We need the rigid core of a nail clipper's right handle. Datum: pivot axis, y toward the jaws, x outward, z = 0 on the blade's back face, tool shut.

- Blade tang: steel, z 0 to 2.8, ending at y = -130. It carries 150 N from the hand at y = -76.
- Coil spring: 10 outside, 38 N shut. Its seat is centred at (8.7, -33.8), the axis rising 19.5° toward the centreline; the coil bends off that axis, away from the pivot.
- The other handle meets this one at x = 0.
- Open, the other blade's heel (radius 1.2, centred at (5.1, -15.5)) rests on it with up to 17 N.
- Lock lever on the back, about (13.5, -21.6): hub 10 across, stack 3.3 deep, arm 21 long. It swings up 35.5° from rest, and the core is its rest.
- A soft pad is moulded on outside, y -32 to -121, and must not peel.

200,000 a year.

PP moulded straight over the tang needs no fitting, and a soft TPE pad bonds to it. Pairs of mould pins pinch the tang to hold it in place. The core ends at y = -135.4, so 5.4 mm of plastic is free to shrink, by about 0.09 mm, and the pad's mould still fits.

Under the pad the core narrows to a rib 8 mm thick round the steel. The pin holes and two through holes beside the tang let the pad key in.

The spring pocket is 10.4 mm wide with a flat floor, and flares 8° on the side to which the coil bows. That leaves walls of only about 1 mm front and back, which is the weak spot if someone forces the handles apart.

A nose at the top takes the other blade's heel. A slight bulge near y = -117 meets the other handle. The lock's recess opens to the back with 1.5° of draft, and its lower wall is the lever's rest.

The model, in build123d:

```python
"""Right handle. With room for the lock lever."""

from functools import cache
from math import radians, tan
from build123d import *

STROKE = 39  # degrees from open to shut
BLADE_T = 2.8
SHANK = [(12.7, -0.5, 80), (6.9, 17.8, 0.8)]
NOTCH = [(3.9, 18.9, 4), (1, 24.2, 6), (3.4, 29, 4)]
JAW = [(5.7, 30.4, 1), (4.6, 33.3, 1.5), (0, 34, 13), (-4.9, 32.3, 1.5)]
HEEL = [(-15.5, -11.1, 1.2), (-9.6, -8.1, 4), (1.2, -11, 4)]  # meets the other handle's nose when open
TANG = [(4.2, -17, 2), (2.6, -24.2, 1.5), (12.7, -27.8, 2), (8.4, -40.3, 2), (3.6, -41, 1.5), (8.5, -65, 80), (8.4, -88, 80),
        (2.6, -117, 10), (5.4, -130, 2), (10.2, -130, 2), (10.2, -112, 30), (12.7, -95, 20), (16, -87, 8), (16.5, -62, 30), (15.3, -46, 8),
        (20.5, -35, 8), (21.2, -25, 8)]  # hooks round the spring pocket, and runs to the handle's end, which keeps the core from shrinking
BEVEL = 35  # at the deepest point of the notch
WHEEL_FLANK, WHEEL_H, WHEEL_APEX = 60, 24, (15.7, 24.1, -10)  # the bevel is a leaning cone, a little narrower at its ends
RIVET_AT = (13.5, -21.6)
HANDLE_T, TAPER = 13.2, 0.5  # thickness at the pivot, and the degrees by which each face falls toward the end
CROWN = [(0, 0), (0.05, 0.35), (0.14, 0.62), (0.32, 0.83), (0.6, 0.95), (1, 1)]  # share of the way in, share of the height
TOP = [(20.9, -15.7, 17.8, -17.4), (6.8, -19, 6.8, -20)]
NOSE = [(2.4, -15, 3, -17.6), (1, -14.9, 2.2, -17.6), (0.3, -16.2, 1.7, -18.4)]
INNER = [(0.3, -38.5, 1.7, -37.5), (1.3, -41.5, 3.6, -40.5), (2.9, -47, 5.3, -47), (5, -58, 7.4, -58), (6, -75, 8.4, -75),
         (5.2, -88, 7.7, -88), (3.3, -100, 5.8, -100), (0.2, -114, 2.7, -114)]
HIP = [(0, -116.5, 2.5, -116.5), (0.2, -119, 2.7, -119)]  # the handles meet here when shut
END = [(4, -132.3, 6.3, -131), (7.8, -135.4, 7.6, -132.2), (11.7, -132.7, 8.8, -131)]
VALLEYS = [(15.5, -121, 11.3, -120.5), (17.7, -109.5, 12.8, -109), (19.7, -98, 14, -97.5), (20.6, -86, 14.8, -86),
           (20.9, -73.5, 15.1, -73.5), (20.3, -61, 14.6, -61)]
SCALLOPS = [0.4, 0.9, 1.2, 1.5, 1.7]  # bulge between two valleys
NECK = [(21.1, -57.5, 14.5, -57.5), (19.9, -52.5, 14.2, -52.5), (19.2, -49, 14.3, -48.5), (19.9, -45.5, 15.2, -44.5),
        (22.5, -41, 17.6, -40), (25.2, -36, 20.4, -35.5), (24.8, -31.5, 20.8, -31.8)]
SEAM = [(27, -31.4), (24.7, -32), (20.8, -33.7), (16.8, -36.8), (14, -40), (11.8, -44.2), (11.1, -49), (12, -59), (12.5, -73),
        (11.1, -88), (8.9, -96.7), (6.7, -105), (7.2, -110), (10, -116), (12.7, -118.8), (15.5, -120.5), (18, -121.5)]
SLEEVE_T, SLEEVE = 8, [(8, -40, 0), (4, -123, 0), (10.3, -123, 0), (18.3, -96, 80), (19.1, -72, 100), (16.8, -46, 8),
                       (22.8, -35.5, 3), (21, -29, 0)]  # the core round the tang, under the grip
SUPPORT_D, SUPPORTS = 2.5, [(13.3, -47), (14.4, -66), (13.6, -85), (9, -108)]  # pairs of mould pins pinch the tang here; the grip fills their holes
KEY_D, KEYS = 2.5, [(15.1, -97), (14.1, -102)]  # beside the tang, the grip runs through the core
DRAFT = 1.5
POCKET_D = 10.4
POCKET_FLARE = 8  # degrees, on the side to which the coil bows
SPRING_Y = -29  # y of the coil's axis with the handles open; the coil bows off it, the more as they shut
SPRING_FITTED = 39
LOCK_HUB = 10
TAB = [(10.9, 6, 2), (16, 7.1, 10), (21.2, 4.9, 4), (21, -2.7, 4), (3, -0.3, 0)]
LOCK_PLAY = 0.3
UP = (Align.CENTER, Align.CENTER, Align.MIN)


def rounded(corners):
    """A face through corners (x, y, radius)."""
    with BuildSketch() as shape:
        with BuildLine():
            FilletPolyline([c[:2] for c in corners], radius=[c[2] for c in corners], close=True)
        make_face()
    return shape.sketch


def blade_outline():
    return rounded(SHANK + NOTCH + JAW + HEEL + TANG)


@cache
def blade_form():
    with BuildPart() as blade:
        extrude(blade_outline(), BLADE_T, dir=(0, 0, 1))
        with Locations(Location(WHEEL_APEX, (0, BEVEL - WHEEL_FLANK, 0))):
            Cone(0, WHEEL_H / tan(radians(WHEEL_FLANK)), WHEEL_H, align=UP, mode=Mode.SUBTRACT)
    return blade.part


@cache
def handle_form():
    """Core and grip as one body."""
    with BuildPart() as form:
        for inward, rise in CROWN:
            top, nose, inner, hip, end, valleys, neck = ([(x + inward * (u - x), y + inward * (v - y)) for x, y, u, v in rows]
                                                         for rows in (TOP, NOSE, INNER, HIP, END, VALLEYS, NECK))
            with BuildSketch(Plane.XY.offset(rise * HANDLE_T / 2).rotated((rise * TAPER, 0, 0))):
                with BuildLine():
                    Polyline(neck[-1], *top, nose[0])
                    ThreePointArc(*nose)
                    Polyline(nose[-1], *inner[:2])
                    Spline(*inner[1:])
                    Spline(inner[-1], *hip, end[0])
                    ThreePointArc(*end)
                    Line(end[-1], valleys[0])
                    for a, b, bulge in zip(valleys, valleys[1:], SCALLOPS):
                        SagittaArc(a, b, -bulge * (1 - 0.9 * inward))
                    Spline(valleys[-1], *neck)
                make_face()
        loft()
        mirror(about=Plane.XY)
    return form.part


@cache
def grip_room():
    """All that lies outside the seam, less the core's sleeve."""
    with BuildPart() as room:
        middle, reach = (SEAM[0][1] + SEAM[-1][1]) / 2, (SEAM[0][1] - SEAM[-1][1]) / 2
        for z in (0, HANDLE_T / 2):
            lean = z * tan(radians(DRAFT))
            seam = [(x - lean, y + lean * (y - middle) / reach) for x, y in SEAM]
            with BuildSketch(Plane.XY.offset(z)):
                with BuildLine():
                    Spline(*seam)
                    Polyline(seam[-1], (seam[0][0], seam[-1][1]), seam[0])
                make_face()
        loft()
        extrude(rounded(SLEEVE), SLEEVE_T / 2, taper=DRAFT, mode=Mode.SUBTRACT)
        for spots, d in ((SUPPORTS, SUPPORT_D), (KEYS, KEY_D)):
            with Locations(spots):
                Cone(d / 2, d / 2 + SLEEVE_T / 2 * tan(radians(DRAFT)), SLEEVE_T / 2, align=UP)
        mirror(about=Plane.XY)
    return room.part


@cache
def spring_pocket():
    with BuildPart() as pocket:
        for depth in (0, SPRING_FITTED / 2):
            radius, flare = POCKET_D / 2 + depth * tan(radians(DRAFT / 2)), depth * tan(radians(POCKET_FLARE)) / 2
            with BuildSketch(Plane.YZ.rotated((0, 0, -STROKE / 2)).offset(SPRING_FITTED / 2 - depth)), Locations((SPRING_Y - flare, 0)):
                Ellipse(radius + flare, radius)
        loft()
    return pocket.part


@cache
def lock_recess():
    """Room for the lock lever in the back of the right handle; the wall under the tab is its stop"""
    with BuildPart() as recess:
        with BuildSketch(Plane.XY.offset(LOCK_PLAY)), Locations(RIVET_AT):
            Circle(LOCK_HUB / 2 + LOCK_PLAY)
            Polygon(TAB[-1][:2], TAB[-2][:2], (TAB[-2][0], LOCK_HUB), (-LOCK_HUB / 2 - LOCK_PLAY, LOCK_HUB), (-LOCK_HUB / 2 - LOCK_PLAY, 0), align=None)
        extrude(amount=-HANDLE_T, taper=-DRAFT)
    return recess.part


@cache
def core_form():
    with BuildPart() as core:
        add(handle_form())
        add([grip_room(), spring_pocket(), blade_form()], mode=Mode.SUBTRACT)
    return core.part


with BuildPart() as handle:
    add(core_form())
    add(lock_recess(), mode=Mode.SUBTRACT)

result = handle.part
```
